- Closes the petrol tank of an unmanned aircraft. It is opened by hand, in gloves, at every refuelling.
- Datum: the top face of the filler neck, on the neck's axis.
- Neck: male thread M64 x 3 from the top face to 28 mm below it, where a 70 mm collar starts. Bore 45 mm.
- A flat rubber gasket, 50 x 65 x 2 mm, seals on the neck's top face. It must stay in the cap when the cap is off.
- A bought vent valve with an M5 thread, 10 mm long, goes in on the axis.
- The cap stands in a round opening 102 mm wide, and the neck leans 20 degrees in it.
- Petrol, rain, sun and vibration.
- 60 a year.

A cap for gloved hands should be as wide as the opening allows. At 96 mm it leaves 3 mm on each side. Twenty-four shallow flutes, 1.5 mm deep, give the grip.

At 60 a year a mould for an internal thread doesn't pay, so I turn the cap from acetal bar, which bears petrol, and mill the flutes afterwards. The bar must be a UV-stabilised black grade, since plain acetal turns brittle in the sun.

The cap is 36 mm high with a 10 mm top, which gives the vent's M5 thread its full length. With the gasket squeezed by 0.3 mm, the skirt ends 24.3 mm below the neck's top face, 3.7 mm clear of the collar. So the cap always closes on its gasket. About 20 mm of M64 thread engages.

Behind the thread is a 6 mm run-out, 65 mm across. It gives the threading tool room to leave, and the gasket springs into it and stays there. The top edge has a 2 mm chamfer.

CAD program (CadQuery, mm):

```python
"""Filler cap. The origin is the middle of its top face, 11.7 mm above the neck's top face when closed; z points up along the neck's axis."""

import cadquery as cq

NECK_D = 64
CAP_D = 96
CAP_H = 36
CAP_TOP = 10
CAP_RIBS = 24
CAP_EDGE, CAP_RELIEF, CAP_FLUTE_R, CAP_FLUTE_D = 2, 6, 50.5, 8

cap = cq.Workplane("XY").circle(CAP_D / 2).extrude(-CAP_H).faces(">Z").edges().chamfer(CAP_EDGE)

bore = cq.Workplane("XY", origin=(0, 0, -CAP_H)).circle(NECK_D / 2).extrude(CAP_H - CAP_TOP)  # M64 x 3
relief = cq.Workplane("XY", origin=(0, 0, -CAP_TOP)).circle((NECK_D + 1) / 2).extrude(-CAP_RELIEF)  # the thread's run-out keeps the gasket
flutes = cq.Workplane("XY").polarArray(CAP_FLUTE_R, 0, 360, CAP_RIBS).circle(CAP_FLUTE_D / 2).extrude(-CAP_H)
vent = cq.Workplane("XY").circle(5 / 2).extrude(-CAP_H)  # M5, for the vent

result = cap.cut(bore).cut(relief).cut(flutes).cut(vent)
```
